- Carries an exoskeleton's left hip drive from a slide behind the pelvis.
- Datum: hip axis; "out" is measured from the body's middle.
- Drive: radius 56, face at out 173; its output stands 1 mm proud, at out 172, and has a 28 mm spigot as pilot and six M5 threads on a 50 mm circle. A 12 mm wide lug on the drive, at radius 48.5 to 60, points down the thigh and must stop it just past 108° forward and 21° back.
- Slide: flat face 168 behind. 12 mm shoulder pivot with M10 end at out 173, up 85; M8 clamp studs at out 197, up 59 and out 173, up 35; a 10 mm eccentric pin, throw 2, at out 199, up 85 tilts the arm.
- Body side: nothing inside out 161 but the cable with its grommet, and the heads of four M3 screws, which hold a 1 mm cover over the cable's way.
- A 6.6 mm cable enters from the body side, 116 behind and 54 up, and runs to the hip's centre.
- Each step: 70 N·m sideways.
- 100 a year.

Between body and drive there is room only for a 10 mm plate, at out 162 to 172. Behind the drive I can go deep, so at 64 mm from the axis the plate rises into an arm 42 mm high and 46 thick.

That step is where 70 N·m sideways hurts. Its root has a 6 mm radius and its corners 8, and the plate flares towards the hip. I estimate 160 MPa there, to be tested; that calls for 7075-T6.

The arm climbs 25° to a post with three of the slide's four holes, and a lug below carries the lower clamp's. The eccentric's pin runs in a short slot, so turning it tilts the arm.

The cable lies in a pocket 24 mm wide, which also saves weight and leaves an 8 mm outer wall; a 12 mm groove leads on to the hip. The stop is a cut-out in the plate's rim, one degree longer than the stroke at each end.

It is milled from plate on three sides: these faces lie square or parallel to each other, and 100 a year doesn't justify a forging die.

The part in CadQuery (millimetres):

```python
"""Left pelvic arm. Origin on the hip axis in the body's middle, y forward, z up. Drawn as the right arm, with out along +x, then mirrored, so that out is -x."""

import math
import cadquery as cq

HIP_FLEXION = 108
HIP_EXTENSION = 21
LINK_X = (162, 172)
LINK_CIRCLE = 50
LINK_PILOT = 28
LUG_HALF = 6
LINK_R = 54
LINK_RELIEF_R = 44
SLIDE_Y = (-186, -168)
SLIDE_Z = 85
TILT_PIVOT, TILT_HANDLE, TILT_CAMS, TILT_THROW = (173, 85), (199, 85), [(197, 59), (173, 35)], 2  # (out, up) of the pivot, the eccentric and the two clamps' studs; then the eccentric's throw
TILT_CRANK = 10
ARM_ANGLE = 155
ARM_HALF = 21
ARM_NECK = 34
ARM_OUT = 208
ARM_POST_Z = (50, 120)
ARM_START, ARM_END_R, ARM_ROOT_R, ARM_NECK_END = 64, 8, 6, 100  # where the arm rises from the hip's plate; corners and root are rounded for the side moment of each step
ARM_LUG_X, ARM_LUG_Z = 185, 25  # the lug under the post, for the lower tilt cam
ARM_WAY = (82, 149)  # the cable way, along the arm; it leaves a wall behind the upper tilt cam's hole
CLEAR = {2.5: 2.9, 3: 3.4, 4: 4.5, 5: 5.5, 6: 6.6, 8: 9}  # ISO 273 medium
PITCH = {2.5: 0.45, 3: 0.5, 4: 0.7, 5: 0.8, 6: 1, 8: 1.25, 10: 1.5}


def polar(r, angle, across=0):
    a = math.radians(angle)
    return r * math.cos(a) - across * math.sin(a), r * math.sin(a) + across * math.cos(a)


def bolt_circle(d, count, start=0):
    return [polar(d / 2, start + 360 * k / count) for k in range(count)]


def pad(sketch, start, end):
    return cq.Workplane("YZ", origin=(start, 0, 0)).placeSketch(sketch).extrude(end - start)


def boss(d, start, end):
    return cq.Workplane("YZ", origin=(start, 0, 0)).circle(d / 2).extrude(end - start)


def round_corner(sketch, u, v, r):
    return sketch.reset().vertices(cq.selectors.NearestToPointSelector((u, v, 0))).fillet(r).reset()


def outline(*corners):
    """A polygon; a corner's third number is its radius."""
    points = [c[:2] for c in corners]
    clockwise = sum(a[0] * b[1] - b[0] * a[1] for a, b in zip(points, points[1:] + points[:1])) < 0
    if clockwise:
        points = points[::-1]
    s = cq.Sketch().polygon(points + points[:1])
    for u, v, r in (c for c in corners if len(c) == 3):
        s = round_corner(s, u, v, r)
    return s


def tapped(part, face, m, deep, at):
    """A blind thread, drilled three pitches deeper."""
    part = part.copyWorkplane(face).pushPoints(at).circle(m / 2).cutBlind(deep)
    drilled = deep + math.copysign(3 * PITCH[m], deep)
    return part.copyWorkplane(face).pushPoints(at).circle((m - PITCH[m]) / 2).cutBlind(drilled)


def stop_relief(first, last):
    """The cut-out in which the drive's lug runs, one degree past the stroke at each end."""
    first, last = first - 1, last + 1
    s = outline(
        polar(20, first, -LUG_HALF),
        polar(62, first, -LUG_HALF),
        *[polar(64, first + (last - first) * k / 6) for k in range(7)],
        polar(62, last, LUG_HALF),
        polar(20, last, LUG_HALF),
    ).circle(LINK_RELIEF_R, mode="s")
    for a, w in ((first, -LUG_HALF), (last, LUG_HALF)):
        s = round_corner(s, *polar(LINK_RELIEF_R, a, w), 3.5)
    return s


def on_arm(along, across=0):
    return polar(along, ARM_ANGLE, across)


ARM_COVER_SCREWS = [on_arm(along, across) for along in (76, 112) for across in (-16, 16)]
ARM_END = [(*on_arm(ARM_START, side * ARM_HALF), ARM_END_R) for side in (1, -1)]

inner = cq.Workplane("YZ", origin=(LINK_X[0], 0, 0))
outer = cq.Workplane("YZ", origin=(LINK_X[1], 0, 0))
post = cq.Workplane("XZ", origin=(0, SLIDE_Y[1], 0))  # faces back, so cuts into the post are negative

# the hip's plate and the root of the arm
arm = boss(2 * ARM_NECK_END + 40, *LINK_X).union(
    pad(outline(*ARM_END, *[on_arm(ARM_NECK_END + 5, side * ARM_HALF) for side in (-1, 1)]), LINK_X[1], ARM_OUT)
)
arm = arm.edges(
    cq.selectors.BoxSelector((LINK_X[1] - 1, -150, -50), (LINK_X[1] + 1, -30, 120))
).fillet(ARM_ROOT_R)
neck = [
    (
        on_arm(30, side * 44),
        (*on_arm(66, side * ARM_NECK), 30),
        (*on_arm(88, side * ARM_HALF), 12),
        on_arm(ARM_NECK_END, side * ARM_HALF),
    )
    for side in (1, -1)
]  # flared against the hip's side moment
arm = arm.intersect(pad(outline(*neck[0], *neck[1][::-1]), LINK_X[0], ARM_OUT))
arm = arm.union(boss(2 * LINK_R, *LINK_X))

# the arm with its post, and the lug under it
arm = arm.union(
    pad(
        outline(
            *ARM_END,
            (*on_arm(168.7, -ARM_HALF), 16),
            (-144, ARM_POST_Z[1], 10),
            (SLIDE_Y[1], ARM_POST_Z[1]),
            (SLIDE_Y[1], ARM_POST_Z[0]),
            (*on_arm(163.3, ARM_HALF), 20),
        ),
        LINK_X[0],
        ARM_OUT,
    )
)
arm = arm.union(
    pad(
        outline(
            (SLIDE_Y[1], ARM_POST_Z[0] + 10),
            (SLIDE_Y[1], ARM_LUG_Z),
            (-146, ARM_LUG_Z, 6),
            (*on_arm(146, ARM_HALF), 9),
            on_arm(130, ARM_HALF),
            on_arm(140, 0),
        ),
        LINK_X[0],
        ARM_LUG_X,
    )
)
arm = arm.cut(pad(stop_relief(270 - HIP_EXTENSION, 270 + HIP_FLEXION), *LINK_X))

# the link's flange
screws = bolt_circle(LINK_CIRCLE, 6, ARM_ANGLE + 30)
arm = arm.copyWorkplane(outer).pushPoints([(0, 0)]).cskHole(LINK_PILOT, LINK_PILOT + 0.6, 90)
arm = arm.copyWorkplane(inner).pushPoints(screws).circle(CLEAR[5] / 2).cutBlind(LINK_X[1] - LINK_X[0])
arm = arm.copyWorkplane(inner).pushPoints(screws).circle(9.5 / 2).cutBlind(5.2)

# the cable way and its cover's screws
arm = (
    arm.copyWorkplane(inner)
    .pushPoints([on_arm(sum(ARM_WAY) / 2)])
    .slot2D(ARM_WAY[1] - ARM_WAY[0] + 24, 24, ARM_ANGLE)
    .cutBlind(ARM_OUT - 8 - LINK_X[0])
)
arm = (
    arm.copyWorkplane(inner)
    .pushPoints([on_arm(ARM_WAY[0] / 2)])
    .slot2D(ARM_WAY[0] + 12, 12, ARM_ANGLE)
    .cutBlind(7)
)
arm = tapped(arm, inner, 3, 7, ARM_COVER_SCREWS)

# the tilt's pivot, clamps and eccentric
arm = tapped(arm, post, 10, -20.5, [TILT_PIVOT])
arm = arm.copyWorkplane(post).pushPoints([TILT_PIVOT]).circle(12 / 2).cutBlind(-1.8)
arm = tapped(arm, post, 8, -15, TILT_CAMS)
arm = (
    arm.copyWorkplane(post)
    .pushPoints([(TILT_HANDLE[0] + (TILT_THROW + 0.3) / 2, SLIDE_Z)])
    .slot2D(TILT_THROW + 0.3 + TILT_CRANK, TILT_CRANK)
    .cutBlind(-7)
)

result = arm.mirror("YZ")
```
